Two rubber-faced wheels grip a tennis ball and throw it. This is the body inside each wheel, between the motor's shaft and the rubber.

What it must fit and bear:
- Rubber running face: 110 mm across, 58 mm wide, centred on the wheel's middle plane (the datum). The rubber must not creep or fly off.
- Shaft: 8 mm, with a 2 x 2 x 16 mm key that stands 0.8 mm proud. Washers clamp the body at 11 mm on each side of the datum.
- Speed: up to 6,500 rpm.
- The motor gives only 0.08 N m. Each shot takes some 34 J from the wheel within a few milliseconds (16 J goes into the ball, and most of the rest is lost as the rubber slips on it), so the wheel itself must store energy.
- It must run true and balanced.
- 8,000 a year, two per machine.

Energy is stored best at the rim, so the metal belongs there, with little between rim and hub. At 8,000 a year that shape suits die casting in A380.

The rim is 96 mm across and 52 mm wide, which leaves 7 mm of rubber over it. It is 3.6 to 4.1 mm thick. At each side it thins to a lip 2 mm thick and 4 mm long, so the rubber can wrap round and hook under it as well as being bonded.

A 4 mm web joins the rim to a hub 22 mm long, the length between the washers. Drilling the web balances the finished wheel.

The rim is turned inside and out, true to the 8 mm bore. The casting is drafted from its middle plane.

The shot's energy comes from the wheel's own inertia and the key carries only the motor's small torque and the slowing of its light rotor, so a keyway 2 mm wide and 1 mm deep is enough.

CAD program (CadQuery, mm):

```python
"""Wheel core. The rim is turned true to the bore, inside and out. The finished wheel is balanced to G6.3 by drilling the web where it needs it"""

import cadquery as cq

CORE_D = 96
CORE_HUB = 22
WHEEL_BORE = 8
KEY_W = 2
RIM_W, RIM_T, RIM_LIP = 52, 3.6, (2, 4)  # the tread hooks under a lip at each side, (thick, long)


def turned(profile):
    """A body of revolution about z from (radius, z) points."""
    return cq.Workplane("XZ").polyline(profile).close().revolve(360, (0, 0, 0), (0, 1, 0))


def both_sides(half):
    """A section from its upper half, which runs from the middle plane to the axis."""
    return [*half, *[(r, -z) for r, z in reversed(half[1:])]]


def rim_profile():
    """One half of the turned rim: along the outside, round the lip, and down the inside to where the cut runs out above the web."""
    rim, wide, (thick, long) = CORE_D / 2, RIM_W / 2, RIM_LIP
    return [(rim, 0), (rim, wide - 0.5), (rim - 0.5, wide), (rim - thick, wide), (rim - thick, wide - long), (rim - RIM_T, wide - long),
            (rim - RIM_T - 0.5, 6), (rim - RIM_T - 1.5, 5)]


def core_casting(stock=0.0):
    """Rim, web and hub, drafted from the middle plane; the rim has stock all round, and more may be left on the hub's faces."""
    rim, wide, hub = CORE_D / 2, RIM_W / 2 + 0.5, CORE_HUB / 2 + stock
    half = [(rim + 0.9, 0), (rim + 0.4, wide), (rim - RIM_T - 0.3, wide), (rim - RIM_T - 1.1, 2), (9, 2), (8.4, hub), (0, hub)]
    web_corners = cq.selectors.BoxSelector((5, -3, -1), (rim - RIM_T, 3, 1))
    section = cq.Sketch().polygon([*both_sides(half), half[0]]).vertices(web_corners).fillet(2).reset()
    return cq.Workplane("XZ").placeSketch(section).revolve(360, (0, 0, 0), (0, 1, 0))


core = (
    core_casting()
    .intersect(turned(both_sides([*rim_profile(), (0, RIM_W / 2)])))
    .cut(cq.Workplane("XY").circle(WHEEL_BORE / 2).extrude(CORE_HUB, both=True))
    .edges("%CIRCLE")
    .filter(lambda e: abs(e.radius() - WHEEL_BORE / 2) < 0.01)
    .chamfer(0.3)
    .cut(cq.Workplane("XY").box(WHEEL_BORE / 2 + 1, KEY_W, CORE_HUB, centered=(False, True, True)))  # DIN 6885 keyway
)

result = core
```
